A torch lifter is a closed column with a slide inside. The slide's arm sticks out through a slot in the front cover, and spatter and dust must not get in by that slot.

Datum: z = 0 at the column's foot, slide at its zero position.

- Slot: 24 mm wide, from z = 17 to 243.
- The slide moves from −10 to +170 mm.
- Between the slide's front face and the cover there are 2 mm.
- The arm is held to the slide by two M6 screws on the centre line, at z = 40 and 60.
- The column is 58 mm wide inside. Its upper end block begins at z = 488. The lower one, from z = 0 to 20, can be notched at the front to suit.
- Needed: 72 a year, close to cutting flames.

A bellows would burn here and needs room to fold. A plain strip that travels with the slide needs only the 2 mm behind the cover, so I cut one from 1 mm DC01 sheet and leave 1 mm of play.

Its length follows from the stroke. With the slide at the top, the strip's lower end must still cover the slot's foot, and with it at the bottom, the upper end must cover the slot's head. From z = −160 to 260 it overlaps by 7 mm in both cases. At the top of the stroke it reaches z = 430, short of the end block. Its lower end passes through a notch in the lower end block and hangs out below.

At 32 mm wide it covers the slot by 4 mm a side. Two 6.6 mm holes let the arm's own screws clamp it, so it needs no fixings. Blackening stands the heat better than paint.

The model, in FreeCAD:

```python
"""Slot shutter. Moves with the slide, and keeps the cover's slot shut over the whole stroke."""

import FreeCAD as App
import Part
from FreeCAD import Vector

LIFT_RANGE = [-10, 170]
FOOT_H = 20
SLIDE_Z = FOOT_H - LIFT_RANGE[0]
SHELF_H = 40
ARM_SCREWS = [10, 30]
SLOT_ZS = (FOOT_H - 3, SLIDE_Z + SHELF_H + LIFT_RANGE[1] + 3)
SHUTTER_W = 32
SHUTTER_T = 1
FAR = Vector(0, 1, 0)

z0 = SLOT_ZS[0] - LIFT_RANGE[1] - 7
z1 = SLOT_ZS[1] - LIFT_RANGE[0] + 7

part = Part.makeBox(SHUTTER_W, SHUTTER_T, z1 - z0, Vector(-SHUTTER_W / 2, 0, z0))
corners = [e for e in part.Edges if e.BoundBox.YLength > SHUTTER_T / 2]
part = part.makeFillet(4, corners)

for z in ARM_SCREWS:
    part = part.cut(Part.makeCylinder(6.6 / 2, SHUTTER_T, Vector(0, 0, SLIDE_Z + z), FAR))

result = part
Part.show(result)
```
